Two of these close the sides of the welded pedestal that drives the stones on a column saw, so 80 are needed a year. Lengths count from the stone's end of the pedestal, heights from the top of its sole plate, which is 370 mm long. Cross walls 20 mm thick stand at 0 and at 190 mm. A spindle barrel 130 mm across lies along the pedestal with its axis at 511 mm, and just touches this part's inner face. From 253 mm on, a drive cover's floor hangs 172 mm above the sole. The tailstock pushes each spindle away from the stone with about 5 kN, at axis height. The part is welded to sole and walls, in the wet.

The 5 kN push tries to tip the pedestal backward, so each side should be a deep plate in the plane of that push. I cut it by laser from 12 mm S235.

Its upper part is 210 mm long, flush with the rear cross wall, and ends at the barrel's axis, where the barrel touches it and can be welded along the edge.

Below, the plate runs out to the sole's full 370 mm as a toe that props the pedestal from behind. The toe's top falls from 165 to 150 mm and then drops to the sole, so it stays about 15 mm under the drive cover.

The weakest section is just above the toe: 5 kN × 346 mm on 12 × 210² / 6 = 88,000 mm³ gives 20 MPa, without counting the other walls.

The part in build123d (millimetres):

```python
"""Headstock side."""

from build123d import *

GRIND = 0.5  # ground off each working face of a bar


def both(value):
    return (-value, value)


BED_H = 120
RAIL_T = 20 - GRIND
WEB_H = 45
RAIL_UNDER = BED_H + WEB_H
RAIL_TOP = RAIL_UNDER + RAIL_T
WORK_Z = 715
SOLE_T = 20 - GRIND
PEDESTAL_SIDE = 12
PEDESTAL_Z = RAIL_TOP + SOLE_T
PEDESTAL_H = WORK_Z - PEDESTAL_Z
HEAD_L = 210
HEAD_SOLE = 370


def up(z):
    return Pos(0, 0, z)


def prism(corners, zs, radius=0, mode=Mode.ADD, frame=Location()):
    plane = Plane(frame * up(zs[0]))
    with BuildSketch(plane) as outline:
        Polygon(*corners, align=None)
        if radius:
            fillet(outline.vertices(), radius)
    extrude(outline.sketch, zs[1] - zs[0], dir=plane.z_dir, mode=mode)


with BuildPart() as wall:
    prism([(0, 0), (HEAD_SOLE, 0), (HEAD_SOLE, 15), (300, 75), (285, 150), (HEAD_L, 165), (HEAD_L, PEDESTAL_H), (0, PEDESTAL_H)], both(PEDESTAL_SIDE / 2))

result = wall.part
```
